The owner of a motorised button pusher can swap the piece that touches the button. Design the standard one.

- It slides sideways by hand into a T-slot in the arm's head. From the tip's axis the slot runs 3.85 mm to its open side, and its inner end is round.
- Upper part of the slot: 4.6 wide, 1.0 high. Throat below it: 3.0 wide, 0.9 high, opening downward at the head's underside.
- A nub beside the seat narrows the throat to 2.78; the tip must click past it and stay.
- It must not turn in use.
- The pressing face lies 8 to 9 mm below the head.
- Load: 15 N upward, with 4.5 N sideways from a rocking switch.
- Indoors, -10 to 45 °C. 200,000 a year.

A 2.9 mm stem runs freely in the 3.0 throat and is 0.12 mm tight at the nub, which gives the click. Sideways load sets its strength: 4.5 N × 8.5 mm on a 2.9 mm round is about 16 MPa, which ABS carries.

The flange, 4.5 wide and 0.9 thick, takes push and pull in the upper slot. Its straight tail reaches 3.75 mm from the axis, just inside the open side, and keeps the tip from turning. A 2.4 mm lug under the tail fills the throat and passes the nub.

The foot is 5.8 mm across and 2 thick, with a 0.5 chamfer below and 0.3 mm blends above. Overall length is 10.4, which puts the pressing face about 8.5 below the head.

It is injection moulded, and the mould's halves part along stem and lug, so neither flange nor foot is an undercut.

CAD program (build123d, mm):

```python
"""Fingertip. The top of the flange is z = 0."""

from build123d import *

STEM_D, FOOT_D, FOOT_T, FOOT_CHAMFER, FOOT_BLEND = 2.9, 5.8, 2, 0.5, 0.3
FLANGE_W, FLANGE_T = 4.5, 0.9
LUG_W, LUG_T, LUG_END = 2.4, 0.9, 3.75
TIP_LONG = 10.4


def span(u0, u1, v0, v1, radius=0):
    """A rectangle between limits."""
    with BuildSketch() as sketch:
        with Locations(((u0 + u1) / 2, (v0 + v1) / 2)):
            Rectangle(abs(u1 - u0), abs(v1 - v0))
        if radius:
            fillet(sketch.vertices(), radius)
    return sketch.sketch


with BuildPart() as tip:
    with BuildSketch(Plane.XY.offset(-TIP_LONG)):
        Circle(FOOT_D / 2)
    extrude(amount=FOOT_T)
    chamfer(tip.edges().sort_by(Axis.Z)[0], FOOT_CHAMFER)
    with BuildSketch():
        Circle(STEM_D / 2)
    extrude(amount=-TIP_LONG)
    fillet(tip.edges().filter_by(GeomType.CIRCLE).group_by(Axis.Z)[-2], FOOT_BLEND)
    with BuildSketch() as flange:
        Circle(FLANGE_W / 2)
        add(span(0, LUG_END, -FLANGE_W / 2, FLANGE_W / 2))
        fillet(flange.vertices().group_by(Axis.X)[-1], 0.6)
    extrude(amount=-FLANGE_T)
    # The lug fills the throat; the flange's tail keeps the tip from turning
    with BuildSketch(Plane.XY.offset(-FLANGE_T)):
        add(span(0, LUG_END, -LUG_W / 2, LUG_W / 2))
    extrude(amount=-LUG_T)

result = tip.part
```
